Two discs in a robot reducer are swung in opposite phase by three of these shafts, each driven by a gear near one end. Heights are mm from the plane between the discs.

- Discs: 1.5 mm throw, 15 mm of length each. Caged rollers 13.8 long, bore 30, run directly on the shaft with a mean load of 6.4 kN.
- Washers, 2 thick, at both outer ends of the discs' space, then taper bearing cones, 20 bore and 14 wide, pressed on.
- Gear hub from 43.0 to 49.2: internal involute spline, 14 teeth, module 1.25, 25°, held by DIN 471 circlips for 19 mm shafts.
- Arm face at 58, motor plate at −44. The arm's centring spigot may reach down to 54 and overlaps the shafts' inner edges.
- The gear's angle to the throws must be repeatable across all three shafts.
- Torque 12 N m rated, 60 N m in a shock; 600 rpm, in grease.
- 36,000 a year.

Rollers on the bare shaft call for a hard skin, and shock torque for a tough core. Forged 16MnCr5 gives both: journals and eccentrics are carburised and ground, while the spline stays tough.

The two 30 mm eccentrics have a 26 mm neck between them, 1 mm wide, where the grinding wheel runs out. Similar reliefs of 19.4 mm lie beside the 20.015 mm journals. The journals are smaller than the eccentrics, so roller sets and bearings go on from both ends.

Above the upper journal a 15 mm waist lets the hob run out below the spline's 15.1 mm root. In a shock it carries 16 × 60 / (π × 0.015³) = 91 MPa. The spline is topped to 19 mm to suit the circlips.

The spline is cut first. One tooth, marked by a drilled dot on the upper eccentric's side, then sets the angle at which the eccentrics are turned and ground.

CAD program (CadQuery, mm):

```python
"""Crankshaft."""

import math
import cadquery as cq

EDGE = 0.5  # broken edges and small lead-ins
LEAD = 1  # lead-in of bearing seats and spigots
THROW = 1.5
ECCENTRIC_D = 30
ECCENTRIC_W = 15
RING_Z = 29  # lower end of the discs' space, from the motor plate
MID_Z = RING_Z + ECCENTRIC_W
JOURNAL_D = 20
JOURNAL_SEAT = JOURNAL_D + 0.015  # m5
CONE_W = 14
WASHER_T = 2
RACE_EDGE = 0.3  # lead-in of both raceways
GEAR_GROOVE_D = 18
GEAR_GROOVE_W = 1.3
FLANGE_T = 18
FLANGE_Z = 17  # height of the spigot that centres the motor plate
FLANGE_TOP = FLANGE_Z + FLANGE_T
CASE_TOP = FLANGE_TOP + 53
FACE_Z = CASE_TOP + 14
GEAR_W = 7
GEAR_Z = FACE_Z - 8 - GEAR_W
RECESS_DEPTH = 0.8
HUB_W = GEAR_W - RECESS_DEPTH
TIMING_D = 1
SPLINE_TEETH = 14
SPLINE_MODULE = 1.25
SPLINE_ANGLE = 25  # the hob nearest to the usual 30 degrees
SPLINE_SHIFT = 0.3
SPLINE_D = 19
SPLINE_ROOT = SPLINE_MODULE * (SPLINE_TEETH - 2.5 + 2 * SPLINE_SHIFT)
SPLINE_PLAY = 0.02  # gears are paired with cranks after hardening
HUB_ROOT = SPLINE_D + 0.4
CRANK_TOP = FACE_Z - 4.5 - MID_Z
JOURNAL_END = ECCENTRIC_W + WASHER_T + CONE_W
CLIP_GROOVES = (GEAR_Z - MID_Z - GEAR_GROOVE_W, GEAR_Z - MID_Z + HUB_W)
SPLINE_Z = CLIP_GROOVES[0] - 1.5
RUN_OUT_D = 15  # the spline cutter runs out here
RUN_OUT_CORNER = 1.5
NECK_D = 26  # grinding relief between the eccentrics
RELIEF_D = 19.4  # grinding relief beside them
RELIEF_W = 1
CENTRE_D = 3.5  # 60 degree centre holes
MARK_AT = (7, 0)  # marks the tooth on the upper eccentric's side: a drilled dot for a dab of paint


def polar(radius, angle):
    return radius * math.cos(math.radians(angle)), radius * math.sin(math.radians(angle))


def point_length(diameter, angle):
    return diameter / 2 / math.tan(math.radians(angle / 2))


def flank(module, teeth, angle, root, tip, shift=0, thinner=0):
    """(radius, degrees from the tooth's middle) along an involute flank, from root to tip."""
    alpha = math.radians(angle)
    base = module * teeth / 2 * math.cos(alpha)
    half = (module * (math.pi / 2 + 2 * shift * math.tan(alpha)) - thinner) / (module * teeth) + math.tan(alpha) - alpha
    radii = [(root + (tip - root) * k / 4) / 2 for k in range(5)]
    rolls = [math.acos(min(base / radius, 1)) for radius in radii]
    return [(radius, math.degrees(half - math.tan(roll) + roll)) for radius, roll in zip(radii, rolls)]


SPLINE_FLANK = flank(SPLINE_MODULE, SPLINE_TEETH, SPLINE_ANGLE, SPLINE_ROOT, HUB_ROOT, SPLINE_SHIFT, SPLINE_PLAY)


def toothed_outline(teeth, side):
    """A wheel with that flank on both sides of each tooth, and a tooth on +x."""
    (root, foot), (tip, land), step = side[0], side[-1], 360 / teeth
    wheel = cq.Workplane("XY").moveTo(*polar(root, -foot))
    for middle in (k * step for k in range(teeth)):
        wheel = (
            wheel.spline([polar(radius, middle - angle) for radius, angle in side[1:]], includeCurrent=True)
            .threePointArc(polar(tip, middle), polar(tip, middle + land))
            .spline([polar(radius, middle + angle) for radius, angle in reversed(side[:-1])], includeCurrent=True)
            .threePointArc(polar(root, middle + step / 2), polar(root, middle + step - foot))
        )
    return wheel.close()


def flat_ring(outer, bore, thickness):
    return cq.Workplane("XY").circle(outer / 2).circle(bore / 2).extrude(thickness)


journal, relief, waist, spline, centre = (d / 2 for d in (JOURNAL_SEAT, RELIEF_D, RUN_OUT_D, SPLINE_D, CENTRE_D))
seat, sink = ECCENTRIC_W + RELIEF_W, point_length(CENTRE_D, 60)
crank = (
    cq.Workplane("XZ")
    .polyline([
        (0, sink - JOURNAL_END), (centre, -JOURNAL_END), (journal - EDGE, -JOURNAL_END), (journal, LEAD - JOURNAL_END),
        (journal, -seat), (relief, -seat), (relief, seat), (journal, seat), (journal, JOURNAL_END - LEAD),
        (journal - EDGE, JOURNAL_END), (waist, JOURNAL_END), (waist, SPLINE_Z), (spline, SPLINE_Z),
        (spline, CRANK_TOP - EDGE), (spline - EDGE, CRANK_TOP), (centre, CRANK_TOP), (0, CRANK_TOP - sink),
    ])
    .close()
    .revolve(360, (0, 0, 0), (0, 1, 0))
    .edges(cq.selectors.BoxSelector(
        (-waist - 0.5, -waist - 0.5, JOURNAL_END - 0.1), (waist + 0.5, waist + 0.5, JOURNAL_END + 0.1), boundingbox=True
    ))
    .fillet(RUN_OUT_CORNER)
)
crank = crank.union(cq.Workplane("XY").circle(NECK_D / 2).extrude(RELIEF_W / 2, both=True))

for side, end in ((1, ">Z"), (-1, "<Z")):  # opposed eccentrics
    eccentric = (
        cq.Workplane("XY", origin=(side * THROW, 0, side * RELIEF_W / 2))
        .circle(ECCENTRIC_D / 2)
        .extrude(side * (ECCENTRIC_W - RELIEF_W / 2))
        .faces(end).edges().chamfer(RACE_EDGE)
    )
    crank = crank.union(eccentric)

for z in CLIP_GROOVES:  # DIN 471 grooves, one at each side of the gear
    crank = crank.cut(flat_ring(JOURNAL_D, GEAR_GROOVE_D, GEAR_GROOVE_W).translate((0, 0, z)))

spline_length = CRANK_TOP - SPLINE_Z
tooth_gaps = (
    cq.Workplane("XY")
    .circle(journal)
    .extrude(spline_length)
    .cut(toothed_outline(SPLINE_TEETH, SPLINE_FLANK).extrude(spline_length))
    .translate((0, 0, SPLINE_Z))
)
crank = crank.cut(tooth_gaps)

mark = cq.Workplane("XY", origin=(*MARK_AT, CRANK_TOP)).circle(TIMING_D / 2).extrude(-TIMING_D / 2)
result = crank.cut(mark)
```
